- Turns a gearmotor's output into the push and pull of a rod that tilts a simulator seat.
- Datum: the shoulder of the output shaft. From there the shaft is 17 mm in diameter and 20 mm long, with a 5 x 5 x 18 mm key whose top stands 10.5 mm from the axis.
- The rod's ball turns on an M12 bolt 70 mm from the shaft's axis. The ball's middle lies 40 mm out from the shoulder, and spacer, ball and spacer take up 40 mm of the bolt.
- The bolt is 55 mm long under its head, with a 2.5 mm washer.
- Torque: 20 N m rated, 30 peak, reversing many times a minute. Any slip on the shaft spoils the position reading.
- Room: the board lies 102 mm below the axis; near the shaft the gearbox ends 2 mm inside the shoulder, but from about 55 mm off the axis the motor and its flange stand up to 5 mm outside it, and the crank swings past them.
- Indoors; ten a year.

Reversing torque works a plain keyed hub loose, so this crank has both a key and a clamp. A 1.5 mm slit runs from the bore through the tail, and an M8 screw across it draws the hub shut. The key alone can carry the peak: 30 N m at 9.5 mm is 3.2 kN, on 2 x 18 mm of side, or 88 MPa. C45 takes that easily.

The hub uses all 20 mm of shaft. The arm is only 12 mm thick and flush with the hub's outer face, which gives the M12 pin bolt one diameter of thread. At 34 mm wide it is lightly loaded: 30 N m on 2,300 mm³ is 13 MPa, and the ball's offset from the arm adds about as much again. Its round end reaches 87 mm from the axis and clears the board by 15. The arm's inner face lies 8 mm out from the shoulder and passes the motor with 3 mm to spare; the pin bolt's tip stands 0.5 mm out of it and has 2.5.

The outline is laser-cut from 20 mm plate, then the arm is milled down beside the hub, the bore reamed and the keyway broached. For ten a year this needs no forging die. A spare 6 mm hole is in the tail.

The part in CadQuery (millimetres):

```python
"""Crank."""

import cadquery as cq

SHAFT_D = 17
KEY_W = 5
CRANK_R = 70
CRANK_W = 34
CRANK_T = 12
CRANK_TAIL = 40
CRANK_SPARE = 6
CRANK_SPARE_X = -31
KEYWAY_TOP = 10.8
CRANK_HUB, CRANK_BOSS, CRANK_SLIT, PINCH_X = 20, (-25, 18), 1.5, -16  # the hub is longer on the inside, and an M8 screw draws it shut
EYE_BOLT = 12
CLEAR = {4: 4.5, 6: 6.6, 8: 9, 10: 11}
LEAD_IN = 0.5

PINCH = cq.Workplane("ZX", origin=(PINCH_X, CRANK_W / 2, CRANK_HUB / 2))


def crank_arm():
    return (
        cq.Workplane("XY", origin=(0, 0, CRANK_HUB - CRANK_T))
        .moveTo(-CRANK_TAIL, -CRANK_W / 2)
        .lineTo(CRANK_R, -CRANK_W / 2)
        .threePointArc((CRANK_R + CRANK_W / 2, 0), (CRANK_R, CRANK_W / 2))
        .lineTo(-CRANK_TAIL, CRANK_W / 2)
        .close()
        .extrude(CRANK_T)
        .edges("|Z and <X")
        .fillet(3)
    )


def make_crank():
    """The boss meets the shaft's shoulder at z = 0."""
    x0, x1 = CRANK_BOSS
    boss = (
        cq.Workplane("XY")
        .box(x1 - x0, CRANK_W, CRANK_HUB, centered=(False, True, False))
        .translate((x0, 0, 0))
    )
    keyway = cq.Workplane("XY").box(KEYWAY_TOP, KEY_W, CRANK_HUB, centered=(False, True, False))
    slit = (
        cq.Workplane("XY")
        .box(CRANK_TAIL, CRANK_SLIT, CRANK_HUB, centered=(False, True, False))
        .translate((-CRANK_TAIL, 0, 0))
    )
    return (
        crank_arm()
        .union(boss)
        .copyWorkplane(cq.Workplane("YX"))
        .cskHole(SHAFT_D, SHAFT_D + 2 * LEAD_IN, 90)
        .cut(keyway)
        .cut(slit)
        .copyWorkplane(cq.Workplane("XY", origin=(0, 0, CRANK_HUB)))
        .pushPoints([(CRANK_R, 0)])
        .hole(EYE_BOLT)
        .pushPoints([(CRANK_SPARE_X, 0)])
        .hole(CRANK_SPARE)
        .copyWorkplane(PINCH)
        .cboreHole(8, CLEAR[8], CRANK_W / 2)
    )


result = make_crank()
```
